- Carries cooling air between a heat sink inside a drone and the open air, apart from the electronics around it. One sits at each end of the sink.
- Datum: the sink's end face, on the air channel's axis. The body wall's outer face is 22 mm out.
- The wall has a 29.6 mm square window with 3.1 mm corners, narrowing to 29.4 mm inside, and two 1.8 mm pilot holes, 21 mm either side of the axis.
- At one end a 25 x 25 x 10 mm fan stands on the sink, from 0 to 10 mm. It blows 4 m³/h through a ring 23.4 mm outside and 13 mm inside, and must be replaceable from outside.
- Seals: 3 mm foam on the sink, to be squeezed to 2 mm; 2 mm foam on the wall, to 1.4 mm.
- Rain, -20 to 50 °C; fingers kept out.
- 20,000 a year.

The duct goes in from outside, so one piece can be both tube and louvre, and the fan comes out through the window behind it. It is moulded in PC-ABS in a plain two-plate tool that parts at the flange.

The tube is 29 mm square at the flange and 28.6 mm at its tip, which slides into the 29.6 mm window. Its bore runs from 25.3 to 25.7 mm, so it passes over the 25 mm fan. The tip stops 2 mm from the sink and squeezes the foam there by a third.

A 49 x 36 x 2 mm flange covers the window. Two bosses 1.4 mm high round the screw holes meet the wall and set the outer foam's squeeze, however hard the screws are driven.

Four slots about 4 mm wide keep fingers out. Together they open 351 mm², more than the fan's ring of 297 mm², so the louvre is not the narrowest place.

The slots also drain the duct, which lies level with its slots one above the other. Their pitch is 7 mm, so the lowest ends 12.5 mm below the axis, and the bore's floor is at 12.65 mm. At a pitch of 5.8 mm, with the same open area, the lowest would end at 10.7 mm: nearly 2 mm of rainwater could stand behind the louvre, 1 mm over the lower edge of the fan's ring, and freeze there. The bore's draft makes its floor fall to 12.85 mm at the tip, so a puddle 0.15 to 0.35 mm deep is left below the slot's edge, with its level 0.8 mm under the ring.

The model, in CadQuery:

```python
"""Air duct."""

import cadquery as cq

HALF = 60  # half the frame's width
GASKET_T = 1.4
THICK_GAP = 2
SINK_L = 76
FAN_SIZE = 25
DUCT, LOUVRE, LOUVRE_HOLES = 29, (49, 36, 2), [(-21, 0), (21, 0)]
LOUVRE_AT = HALF + GASKET_T - SINK_L / 2  # from the heat sink's end


def rounded(z, width, height, radius):
    sketch = cq.Sketch().rect(width, height).vertices().fillet(radius)
    return sketch.moved(cq.Location((0, 0, z)))


def taper(*sections):
    """A solid with straight, drafted sides between its sections."""
    return cq.Workplane("XY").placeSketch(*sections).loft(ruled=True)


def duct_bore():
    return taper(*(rounded(z, FAN_SIZE + more, FAN_SIZE + more, 2) for z, more in ((THICK_GAP, 0.7), (LOUVRE_AT, 0.3))))


length, height, thickness = LOUVRE
face = LOUVRE_AT + thickness

duct = taper(*(rounded(z, DUCT - less, DUCT - less, 3) for z, less in ((THICK_GAP, 0.4), (LOUVRE_AT, 0))))
duct = duct.union(taper(rounded(LOUVRE_AT, length, height, 6), rounded(face, length - 0.2, height - 0.2, 5.9)))
for x, y in LOUVRE_HOLES:
    post = cq.Solid.makeCone(5 / 2, 5.2 / 2, GASKET_T, cq.Vector(x, y, LOUVRE_AT - GASKET_T))
    duct = duct.union(cq.Workplane(obj=post))
duct = duct.cut(duct_bore())

for k in (-1.5, -0.5, 0.5, 1.5):  # the lowest slot drains the bore
    slot = (
        cq.Workplane("XY", origin=(0, 7 * k, LOUVRE_AT))
        .slot2D(22.8, 4)
        .workplane(offset=thickness)
        .slot2D(23, 4.2)
        .loft(ruled=True)
    )
    duct = duct.cut(slot)

holes = (
    cq.Workplane("XY", origin=(0, 0, LOUVRE_AT - GASKET_T))
    .pushPoints(LOUVRE_HOLES)
    .circle(2.5 / 2)
    .extrude(GASKET_T + thickness)
)
result = duct.cut(holes)
```
